The rear end of a sprayer's plastic control console needs a support on the gearbox behind which it hangs. Datum: midway between two M8 threads, 100 mm apart across the machine, in the gearbox's flat top; x rearward.
- The flat top ends at x 20. A selector tower stands ahead of x −30.
- The console's rear wall is 3 mm plastic. Its inner face is at about x 111 and leans forward 3° with height.
- Two M6 screws come through that wall, 100 mm to each side and 18 mm below the gearbox's top.
- It must carry a person leaning on the console's rear edge with 300 N.
- Engine vibration, oil and wet.
- Number needed: 200 a year.

A level face on the gearbox and an almost upright one at the console call for an angle, so I fold one from laser-cut S235. The leg hangs down about 32 mm and follows the wall's 3° lean, so the screws don't pull the plastic out of shape.

The flange overhangs the gearbox's flat top by about 91 mm. With 300 N at its end that is 27 N m, and over the 204 mm that it is wide there, in 3 mm sheet, it makes about 90 MPa. At the leg it is 224 mm wide, which puts each console screw's centre 12 mm from the side edge.

Its front edge stops 15 mm ahead of the bolts and as far from the selector tower, and its front corners are cut off at 45 mm. The holes are 9 mm for M8 and 6.6 mm for M6, which leaves some play to settle the console before tightening. Bare S235 would rust in the wet, so the stay is painted once it is folded. Wedge-locking washers under the M8 heads and lock nuts on the M6 screws keep the engine's vibration from loosening them.

The model, in CadQuery:

```python
"""Console stay. Origin on the gearbox's flat top, 75 mm ahead of the brief's datum: the M8 holes are at x 75."""

from math import cos, hypot, radians, sin, tan
import cadquery as cq

SIDES = (-1, 1)
RIGHT = (0, 1, 0)
CLEAR = {3: 3.2, 4: 4.5, 5: 5.5, 6: 6.6, 8: 9, 10: 11, 12: 13.5, 16: 16.5}
AXLE_X = 620
CASE_TOP = 570
COVER_T = 3
COVER_Z = 540
COVER_TOP = 904
COVER_DRAFT = 3
CROWN_R = 1400
TAIL_X = 810
TAIL_SCREW_Y = 100
TAIL_SCREW_Z = 552
STAY_T, STAY_HALF, STAY_BOLTS = 3, TAIL_SCREW_Y + 12, [(695, -50), (695, 50)]


def polar(radius, angle):
    return radius * cos(radians(angle)), radius * sin(radians(angle))


def lean(z):
    """How far the covers' walls have leant in at height z."""
    return (z - COVER_Z) * tan(radians(COVER_DRAFT))


def end_lean(y, z):
    """How far the nose or the tail has leant in at that place."""
    return lean(COVER_TOP - CROWN_R + hypot(y, z - COVER_TOP + CROWN_R))


WALL_OUT, WALL_UP = polar(1, COVER_DRAFT)
TAIL_SCREWS = [
    (cq.Vector(TAIL_X - end_lean(TAIL_SCREW_Y, TAIL_SCREW_Z), s * TAIL_SCREW_Y, TAIL_SCREW_Z), cq.Vector(WALL_OUT, 0, WALL_UP))
    for s in SIDES
]

half, foot = STAY_HALF, TAIL_SCREW_Z - 11
wall = lambda z: (TAIL_X - COVER_T - end_lean(half, z) - AXLE_X, z - CASE_TOP)
front = STAY_BOLTS[0][0] - 15 - AXLE_X

# The section of the folded sheet: the outer face runs up the wall and forward along the top
foot_x, foot_z = wall(foot)
bend_x, bend_z = wall(CASE_TOP + STAY_T)
rise = cq.Vector(bend_x - foot_x, bend_z - foot_z, 0).normalized()
inner_foot_x, inner_foot_z = foot_x - STAY_T * rise.y, foot_z + STAY_T * rise.x
inner_bend_x = inner_foot_x - inner_foot_z * rise.x / rise.y

stay = (
    cq.Workplane("XZ")
    .polyline([
        (foot_x, foot_z),
        (bend_x, bend_z),
        (front, STAY_T),
        (front, 0),
        (inner_bend_x, 0),
        (inner_foot_x, inner_foot_z),
    ])
    .close()
    .extrude(half, both=True)
    .edges(cq.selectors.NearestToPointSelector((bend_x, 0, bend_z)))
    .fillet(2 * STAY_T)
    .edges(cq.selectors.NearestToPointSelector((inner_bend_x, 0, 0)))
    .fillet(STAY_T)
    .edges("|Z and <X")
    .chamfer(45)
)

stay = stay.cut(
    cq.Workplane("XY")
    .pushPoints([(x - AXLE_X, y) for x, y in STAY_BOLTS])
    .circle(CLEAR[8] / 2)
    .extrude(STAY_T)
)
for point, way in TAIL_SCREWS:
    plane = cq.Plane(origin=point - cq.Vector(AXLE_X, 0, CASE_TOP), xDir=RIGHT, normal=way)
    stay = stay.cut(cq.Workplane(plane).circle(CLEAR[6] / 2).extrude(-10))

result = stay
```
